The frame that carries a wall-mounted painting robot has two long horizontal rails, and short uprights join them behind the robot. Design the upright. The rails' facing sides are 336.8 mm apart, and the rails are 101.6 mm deep from front to back, with their corners rounded to a radius of 9.5 mm. A mounting plate lies across the rails' front faces and must also lie flat against the uprights.

Two uprights stand 350 mm apart, centre to centre. When the robot swings at its peak torque of 2,450 N m in the plane of the frame, one is pushed and the other pulled with 7 kN. They are welded in, then painted with the frame, in a booth with solvent vapour. That makes 600 a year.

Strength hardly matters here: 7 kN on the 1,785 mm² of a 101.6 mm square tube with a 4.76 mm wall is 4 MPa. What sets the section is the fit. A tube as deep as the rails comes flush with them at front and back, so the mounting plate touches rails and uprights in one plane without packing, and the weld can run round all four sides if it is ground flush in front. Only the left and right sides take a plain fillet. Under the front and back walls the rails' rounded corners curve away and leave a groove, 1.3 mm wide at the wall's inner face and 9.5 mm at its outer face, which must be filled with weld.

S235 tube is sawn square at both ends to 336.8 mm, which fills the gap between the rails' flats. The piece has no holes and is the same either way up, so it can't be fitted wrongly. A solid bar or a thicker wall would only add weight to the frame.

The model, in CadQuery:

```python
"""Post, drawn lying along x with its middle at the origin; in the frame it stands upright."""

import cadquery as cq

TUBE = 101.6
TUBE_WALL = 4.76
FRAME_HEIGHT = 540
POST_LENGTH = FRAME_HEIGHT - 2 * TUBE

outside = (
    cq.Workplane("YZ")
    .rect(TUBE, TUBE)
    .extrude(POST_LENGTH / 2, both=True)
    .edges("|X")
    .fillet(2 * TUBE_WALL)
)
inside = (
    cq.Workplane("YZ")
    .rect(TUBE - 2 * TUBE_WALL, TUBE - 2 * TUBE_WALL)
    .extrude(POST_LENGTH / 2, both=True)
    .edges("|X")
    .fillet(TUBE_WALL)
)

result = outside.cut(inside)
```
